Inside a sensor glove, a jointed splint along the index finger turns three angle sensors. This is its root: it stays still on the hand beside the knuckle, while the next member swings on it. A single piece is wanted.

Requirements, from the knuckle's axis:
- The next member's shaft turns here. Its journal is 4.00 mm across and 1.35 mm long, and a 0.25 mm plastic washer shares that length.
- A sensor's carrier is screwed on 25 mm from the axis. It needs an M3 standoff there, whose shank takes a 4.2 mm hole.
- It must be held to a felt patch in the glove so that it neither slides nor twists under light pulls on the sensor's cable.
- It lies against a hand: thin, light, no sharp corner.

The journal decides the thickness: 1.35 mm less the washer's 0.25 leaves 1.1, so a 1 mm sheet turns with 0.1 mm of end play. Aluminium 5052 keeps it light, and a flat laser-cut shape is all it takes.

One end is an eye, reamed to 4.03 mm for the shaft. The strip is 10 mm wide, which leaves 3 mm of metal round the eye. At the other end it widens to a round pad of 15 mm, centred on the standoff, so the cable's pull on the sensor reaches the plate right over its fixing.

The pad is glued to the felt. Glue on fabric can peel, so four 1.5 mm holes on a 5 mm radius let it be stitched as well, and stitches all round also stop it twisting. The ends are round, and the piece is tumbled to take off the edges.

The model, in CadQuery:

```python
"""Splint plate. An eye at the knuckle, and a pad with a hole for the standoff of the sensor's carrier and four holes to sew it by."""

import cadquery as cq

STRIP_T = 1
STRIP_W = 10
PLATE_PAD_D = 15
PLATE_L = 25
STITCH_D = 1.5
STITCH_R = 5
EYE_D = 4.03
CLINCH_HOLE_D = 4.2

strip = (
    cq.Workplane("XY")
    .moveTo(-PLATE_L / 2, 0)
    .slot2D(PLATE_L + STRIP_W, STRIP_W)
    .extrude(STRIP_T)
)

plate = (
    cq.Workplane("XY", origin=(-PLATE_L, 0, 0))
    .circle(PLATE_PAD_D / 2)
    .extrude(STRIP_T)
    .union(strip)
    .moveTo(PLATE_L, 0)
    .circle(EYE_D / 2)
    .cutThruAll()
    .moveTo(0, 0)
    .circle(CLINCH_HOLE_D / 2)
    .cutThruAll()
    .polarArray(STITCH_R, 45, 360, 4)
    .circle(STITCH_D / 2)
    .cutThruAll()
)

result = plate
```
